The shoulder drive of a robot arm sits in this part, which passes its torque, 1147 N m at peak, on to the upper arm's tube. Measure from the drive's output face, along its axis. The drive slides in from the front: it is Ø190 down to a seat at 85 mm, with a Ø161 locating step behind that, eighteen M6 screws on a Ø180 circle and a 5 mm pin on the same circle, midway between two screws on the tube's side. Behind the seat it is Ø160 or less, and its circuit board ends at 191 mm. A ring pressed into the front needs a Ø190.5 bore from 4 mm on. The tube's axis crosses at right angles at 87 mm; its Ø114 end is 46.5 mm long and rests on its end face, 134.5 mm from the drive's axis. A harness runs from the drive's rear into the tube. The rear must open for service. Fifty a year.

Two crossing cylinders, hollow and joined inside, suit sand casting in A356 round one core; only the seats are machined.

The barrel grows from Ø206 at the front to about Ø210, which leaves at least 7.7 mm round the drive's bore. At 85 mm a shoulder 16 mm thick takes the M6 threads and the locating step. The rear is bored Ø190 for a cap, held by three small screws.

The branch tapers from Ø140 to Ø126 at its mouth, where the Ø114 socket leaves 6 mm of wall. There the peak torque gives at most 1147 N m / 64,800 mm³ = 18 MPa. The tube is bonded in and held by four countersunk M6 screws. They sit on the two sides that face along the drive's axis, near the neutral line of the bending.

A Ø28 window at 120 mm, behind the shoulder, lets the harness into the branch.

The model, in build123d:

```python
"""J2 housing, round the shoulder drive. z = 0 is the drive's output face, and distances from it run toward -z; the tube lies toward +x."""

import math
from collections import namedtuple
from dataclasses import dataclass
from functools import cache
from build123d import *

UPPER_ARM_SHIFT = 195  # from the arm's upright first axis to the tube's axis
J2_FACE = 108  # from that first axis to this drive's output face
PITCH = {3: 0.5, 4: 0.7, 5: 0.8, 6: 1, 8: 1.25, 10: 1.5, 12: 1.75, 16: 2}  # ISO 261 coarse
TAP_DRILL = {3: 2.5, 4: 3.3, 5: 4.2, 6: 5, 8: 6.8, 10: 8.5, 12: 10.2, 16: 14}
CLEARANCE = {3: 3.4, 4: 4.5, 5: 5.5, 6: 6.6, 8: 9, 10: 11, 12: 13.5, 16: 17.5}  # ISO 273 medium
FLAT_HEAD = 2.24  # ISO 10642 head over thread
SUNK = 0.4  # a countersunk head lies this far under the face
SLIP = 0.05
LEAD = 0.5  # lead-in chamfer
DOWN = (0, 0, -1)
ON_BASE = (Align.CENTER, Align.CENTER, Align.MIN)
Bore = namedtuple("Bore", "at along d depth tap ream sink counterbore blind pitch", defaults=(0, False, 0, None, False, None))


def polar(radius, angle, z=0):
    return (radius * math.cos(math.radians(angle)), radius * math.sin(math.radians(angle)), z)


def bolt_circle(diameter, count, z, start=0):
    return [polar(diameter / 2, start + 360 * k / count, z) for k in range(count)]


def tapped(at, along, thread, depth, blind=False):
    return Bore(at, along, TAP_DRILL[thread], depth, tap=thread, blind=blind)


def countersunk(at, along, thread, depth):
    return Bore(at, along, CLEARANCE[thread], depth, sink=FLAT_HEAD * thread + 2 * SUNK)


def broken(points):
    """An outline whose corners that carry a third number are chamfered by it."""
    out = []
    for before, here, after in zip(points[-1:] + points[:-1], points, points[1:] + points[:1]):
        corner = Vector(*here[:2])
        out += [tuple(corner + (Vector(*other[:2]) - corner).normalized() * here[2])[:2] for other in (before, after)] if len(here) > 2 else [here]
    return out


def section(points, plane=Plane.XZ):
    """The sketch of an outline; on the XZ plane its points are (radius, z)."""
    with BuildSketch(plane) as sketch:
        Polygon(*broken(list(points)), align=None)
    return sketch.sketch


def ring(inner, outer, z0, z1):
    return section([(inner / 2, z0), (outer / 2, z0), (outer / 2, z1), (inner / 2, z1)])


def drills(bores):
    """What the drills, taps and countersinks of a list of holes take away."""
    cutters = []
    for b in bores:
        r, end = (b.tap or b.d) / 2, b.depth
        if b.counterbore:
            mouth = [(b.counterbore[0] / 2, -1), (b.counterbore[0] / 2, b.counterbore[1]), (r, b.counterbore[1])]
        else:
            mouth = [(b.sink / 2 + 1, -1), (r, b.sink / 2 - r)] if b.sink else [(r, -1)]
        run_out = 3 * PITCH[b.tap] if b.tap and b.blind else 0
        foot = [(r, end), *([(b.d / 2, end), (b.d / 2, end + run_out)] if run_out else []), (0, end + run_out + 0.3 * b.d)] if b.blind else [(r, end + 1), (0, end + 1)]
        outline = Face(Wire.make_polygon([(x, 0, z) for x, z in [(0, -1), *mouth, *foot]]))
        cutters.append(Plane(b.at, z_dir=b.along) * Solid.revolve(outline, 360, Axis.Z))
    return cutters


SEAM = 4  # output face to the housing's front; the ring pressed into the front fills all but 1 mm of it
PILOT_HEIGHT = 3
SKIRT = 2  # the sensor centres over the circular spline by this skirt
BEARING_WIDTH = 7
SHAFT_SEAL_WIDTH = 7
REAR_FLANGE = 8
FRONT_SHOULDER = 2
SEAL_GAP = 3.5
JOURNAL_UNDER = 0.03  # the cable tube is ground to f7, since the press fit closes the tail bush's bore
FLEX_START = 2
FLEX_SLIT = 3
FLEX_RING = 3
BOARD = 1.6
ENCODER_RING = 5
BOARD_STANDOFF = 15
FLAT_UNDER = 1.5
END_TURN_INSET = 1.5
WIDE_SLIP = 0.09
WEB = (1.5, 2)  # of the circular spline: under the torque sensor, thickness
CABLE_BUSH = (1, 2)
SLEEVE_WALL = 0.5
BRIDGE_POST = (-47, -41)
Bolts = namedtuple("Bolts", "circle thread count length")


@dataclass(frozen=True)
class Drive:
    size: int  # of the strain-wave gear
    ratio: int
    pitch_d: float  # flexspline
    reducer_d: float
    sensor_d: float
    hub_d: float  # the sensor's inner ring, which is bolted to the neighbouring link
    window: float  # width of the slots that free the sensor's beams
    beam: float
    pilot_d: float
    dowel: tuple  # for the link
    case_dowel: tuple  # a diamond pin through the motor housing's flange: its head clocks the reducer, its shank the casting
    widths: tuple  # sensor, circular spline, output bearing, flexspline flange, motor flange
    link_flange: float
    shoulder: float  # thickness of the housing's ring that the cartridge is bolted to
    case_bolts: Bolts
    output_bolts: Bolts
    link_bolts: Bolts
    rear_bolts: Bolts
    keepers: tuple  # thread and length of the two screws that hold reducer and motor together
    stator: tuple  # outside, bore, stack, end turns
    case_d: float
    bearing: tuple  # name, bore, outside
    snap_rings: tuple  # on the shaft and in the housing: diameter of the groove, radial width, thickness
    shaft_bore: float
    nose_seal: tuple  # between the shaft's nose and the circular spline: bore, outside, width
    tube: tuple  # outside, wall
    brake: tuple  # outside, length, N m
    board: tuple  # outside, standoff circle, cable hole
    seal_d: float
    seam_d: float
    motor: tuple  # lasting N m, watts, diameter of a lead and bore of the sleeve for all three
    torque: tuple  # N m at the output: the gear's limits for its average and its peak load
    grams: tuple  # reducer, stator, rotor, brake

    z_sensor = property(lambda d: -d.widths[0])
    z_spline = property(lambda d: d.z_sensor - d.widths[1])
    z_ring = property(lambda d: d.z_spline - 3)
    z_hat = property(lambda d: d.z_spline - d.widths[2] - 2)
    z_flange = property(lambda d: d.z_hat - d.widths[3])
    z_seat = property(lambda d: d.z_flange - d.widths[4])
    z_front = property(lambda d: d.z_seat + FRONT_SHOULDER)
    z_snap = property(lambda d: d.z_front + BEARING_WIDTH)
    z_seal = property(lambda d: d.z_snap + SEAL_GAP)
    z_boss = property(lambda d: d.z_seal + SHAFT_SEAL_WIDTH + LEAD)
    z_stack = property(lambda d: d.z_seat - 3 - d.stator[3])
    z_stator_end = property(lambda d: d.z_stack - d.stator[2] - d.stator[3])
    z_rear = property(lambda d: d.z_stator_end - 5)
    z_rear_bearing = property(lambda d: d.z_rear + 2)
    z_brake = property(lambda d: d.z_rear - REAR_FLANGE)
    z_tail = property(lambda d: d.z_brake - d.brake[1] - 1 - ENCODER_RING)
    z_reader = property(lambda d: d.z_tail - 1)
    z_output_ring = property(lambda d: d.z_reader - BOARD - 1)
    z_tube_end = property(lambda d: d.z_output_ring - ENCODER_RING - 1)
    z_board = property(lambda d: d.z_reader - BOARD - BOARD_STANDOFF)
    spline_d = property(lambda d: d.sensor_d - 2 * SKIRT)
    shaft_seal_d = property(lambda d: d.bearing[1] + 15)
    z_journal = property(lambda d: d.z_sensor - FLEX_START - 2 * FLEX_SLIT - FLEX_RING - CABLE_BUSH[1])
    journal_d = property(lambda d: d.tube[0] - JOURNAL_UNDER)
    cable_bush = property(lambda d: PILOT_HEIGHT - d.z_journal)
    rotor_seat = property(lambda d: d.bearing[1] + 5)
    housing_bore = property(lambda d: d.reducer_d + 0.5)
    spigot_d = property(lambda d: d.case_d + 1)
    spigot_play = property(lambda d: SLIP if d.spigot_d < 120 else WIDE_SLIP)
    lead_radius = property(lambda d: (max(d.brake[0], d.stator[1] + 2 * END_TURN_INSET) + d.motor[3]) / 2 + SLEEVE_WALL)
    flat = property(lambda d: d.bearing[1] / 2 - FLAT_UNDER)
    z_tip = property(lambda d: d.z_sensor - WEB[0])
    z_nose = property(lambda d: d.z_tip - d.nose_seal[2] - 1)
    z_teeth = property(lambda d: d.z_sensor - 5)
    z_hub = property(lambda d: d.z_rear_bearing - BEARING_WIDTH - 1)
    gauge_radius = property(lambda d: (d.pilot_d + d.tube[0]) / 4)
    bridged = property(lambda d: d.board[0] > 2 * -BRIDGE_POST[0])


D45 = Drive(45, 161, 114, 190, 150, 96, 9, 12, 50, (6, 16), (5, 20), (18, 22, 28, 5, 10), 14, 16,
            Bolts(180, 6, 18, 55), Bolts(132, 6, 16, 55), Bolts(76, 10, 10, 30), Bolts(150, 5, 3, 16), (5, 40),
            (140, 94, 28, 8), 160, ("6808", 40, 52), ((38.5, 2.3, 1.5), (53.5, 2.3, 1.5)),
            31, (35, 42, 4), (25, 1.5), (80, 21, 9), (100, 90, 24), 166, 206, (6, 1700, 3.7, 8.5), (720, 1147), (6500, 1500, 750, 620))


def spots(bolts, z, start=None):
    """The places of a bolt circle; it starts half a pitch off the x axis."""
    return bolt_circle(bolts.circle, bolts.count, z, 180 / bolts.count if start is None else start)


def case_dowel_hole(d, z, depth):
    return Bore((d.case_bolts.circle / 2, 0, z), DOWN, d.case_dowel[0], depth, ream=True)


def shoulder_holes(d):
    return [*(tapped(at, DOWN, d.case_bolts.thread, d.shoulder) for at in spots(d.case_bolts, d.z_seat)), case_dowel_hole(d, d.z_seat, d.shoulder)]


COVER_SCREW = (3, 14)


def drive_bore_section(d, z_end):
    """What is bored for a cartridge: its clearance, the shoulder and the seat of its spigot."""
    bore, spigot = d.housing_bore / 2, d.spigot_d / 2
    return [(0, 0), (bore + LEAD, 0), (bore + LEAD, -SEAM), (bore, -SEAM - LEAD), (bore, d.z_seat), (spigot + LEAD, d.z_seat), (spigot, d.z_seat - LEAD), (spigot, z_end), (0, z_end)]


CAP_SPIGOT = 18
CAP_SCREW_DEPTH = 6.5
CAP_SCREW_ANGLES = (60, 180, 300)
SOCKET_SCREW, SOCKET_SCREW_SPREAD = (6, 14), 16  # a pair on each side of the socket
COLLAR_SEAM = (1.5, 2, 3)


@dataclass(frozen=True)
class Housing:
    drive: Drive
    barrel: tuple  # (radius, z) from the seam to the cap
    cap: tuple  # (radius, z) from there: two on its flank, the edge between bevel and crown, and the crown's middle
    wall: float
    branch_z: float
    branch: tuple  # (radius, x) from the barrel's axis to the socket's mouth
    blend: float
    socket: tuple  # diameter, depth
    window: tuple  # diameter and z of the harness's way into the branch

    z_cap = property(lambda h: h.barrel[-1][1])
    cap_seat = property(lambda h: 2 * (h.barrel[-1][0] - h.wall + 1))
    reach = property(lambda h: h.branch[-1][1])


TUBE_SOCKET = (114, 45)
J2_HOUSING = Housing(D45, ((103, -SEAM), (105, -60), (105, -120), (101, -172)), ((94, -200), (83, -228), (71, -240), (0, -248)), 7,
                     J2_FACE - UPPER_ARM_SHIFT, ((70, 0), (68, 90), (66, 140), (63, 180)), 12, TUBE_SOCKET, (28, -120))


def turned_skin(points, plane=Plane.XZ):
    """The sketch between a smooth outline of (radius, height) and the axis."""
    with BuildSketch(plane) as sketch:
        with BuildLine():
            Spline(*points)
            Polyline(points[-1], (0, points[-1][1]), (0, points[0][1]), points[0])
        make_face()
    return sketch.sketch


def branch_axis(h):
    return Plane((0, 0, h.branch_z), DOWN, (1, 0, 0))


@cache
def housing_barrel(h):
    with BuildPart() as part:
        revolve(turned_skin(h.barrel, Plane((0, 0, 0), (-1, 0, 0), (0, 1, 0))), Axis.Z)
    return part.part


@cache
def housing_skin(h):
    axis = branch_axis(h)
    with BuildPart() as skin:
        add(housing_barrel(h))
        revolve(axis * turned_skin(h.branch), Axis(axis.origin, axis.z_dir))
        fillet([e for e in skin.edges() if e.geom_type == GeomType.BSPLINE and e.bounding_box().size.Y > 1], h.blend)
    return skin.part


@cache
def housing_room(h):
    """What the core leaves hollow: the rear of the barrel, the branch, and the window between them."""
    d, axis, socket = h.drive, branch_axis(h), h.socket[0] / 2
    inner, z_ring = h.cap_seat / 2 - 1.5, d.z_seat - d.shoulder
    with BuildPart() as room:
        revolve(axis * section([(0, 0), (h.branch[0][0] - h.wall - 2, 0), (h.branch[1][0] - h.wall - 1, h.branch[1][1]), (socket - 4, h.reach - h.socket[1] - 6), (socket - 4, h.reach), (0, h.reach)]), Axis(axis.origin, axis.z_dir))
        add(housing_barrel(h), mode=Mode.SUBTRACT)
        revolve(section([(0, z_ring), (inner + 3, z_ring, 2), (inner + 3, h.z_cap + CAP_SPIGOT + 16), (inner, h.z_cap + CAP_SPIGOT + 4), (inner, h.z_cap), (0, h.z_cap)]), Axis.Z)
        with Locations(Plane((0, 0, h.window[1]), z_dir=(1, 0, 0)).offset(inner - 10)):
            Cylinder(h.window[0] / 2, h.wall + 22, align=ON_BASE)
    return room.part


def socket_section(diameter, depth, mouth):
    r = diameter / 2
    return [(0, mouth + 1), (r + 2, mouth + 1), (r, mouth - 1), (r, mouth - depth - 0.5), (0, mouth - depth - 0.5)]


def cap_seat_section(h):
    r = h.cap_seat / 2
    return [(0, h.z_cap - 1), (r + 2, h.z_cap - 1), (r, h.z_cap + 1), (r, h.z_cap + CAP_SPIGOT + 1), (0, h.z_cap + CAP_SPIGOT + 1)]


def radius_at(points, height):
    curve = Edge.make_spline([Vector(r, h) for r, h in points])
    return min(curve.positions([k / 400 for k in range(401)]), key=lambda p: abs(p.Y - height)).X


def socket_screw_planes(radius, z):
    """About a socket's axis; each lies on the skin, with z pointing outward."""
    return [Plane(polar(radius, side + turn, z), z_dir=polar(1, side + turn)) for side in (0, 180) for turn in (-SOCKET_SCREW_SPREAD, SOCKET_SCREW_SPREAD)]


@cache
def housing_screw_planes(h):
    """Those of the socket, and those of the cap."""
    x, z, axis = h.reach - h.socket[1] / 2, h.z_cap + CAP_SCREW_DEPTH, branch_axis(h)
    return ([Plane(axis.location * p.location) for p in socket_screw_planes(round(radius_at(h.branch, x), 1), x)],
            [Plane(polar(round(radius_at(h.barrel, z), 1), angle, z), z_dir=polar(1, angle)) for angle in CAP_SCREW_ANGLES])


def collar_seam(h):
    """Its diameter at the bottom, and where it starts along the branch."""
    x = h.reach - h.socket[1] + COLLAR_SEAM[2]
    return round(2 * (radius_at(h.branch, x) - COLLAR_SEAM[1]), 1), x


def housing_holes(h):
    socket, cap = housing_screw_planes(h)
    return [*shoulder_holes(h.drive), *(countersunk(tuple(p.origin), tuple(-p.z_dir), SOCKET_SCREW[0], 12) for p in socket),
            *(countersunk(tuple(p.origin), tuple(-p.z_dir), COVER_SCREW[0], 9) for p in cap)]


@cache
def make_housing(h):
    d, axis, (seam_d, seam_x) = h.drive, branch_axis(h), collar_seam(h)
    with BuildPart() as housing:
        add(housing_skin(h))
        add(housing_room(h), mode=Mode.SUBTRACT)
        revolve(section(drive_bore_section(d, d.z_seat - d.shoulder - 1)), Axis.Z, mode=Mode.SUBTRACT)
        revolve(section(cap_seat_section(h)), Axis.Z, mode=Mode.SUBTRACT)
        revolve(axis * section(socket_section(*h.socket, h.reach)), Axis(axis.origin, axis.z_dir), mode=Mode.SUBTRACT)
        revolve(axis * ring(seam_d, seam_d + 6, seam_x, seam_x + COLLAR_SEAM[0]), Axis(axis.origin, axis.z_dir), mode=Mode.SUBTRACT)
        add(drills(housing_holes(h)), mode=Mode.SUBTRACT)
    return housing.part


result = make_housing(J2_HOUSING)
```
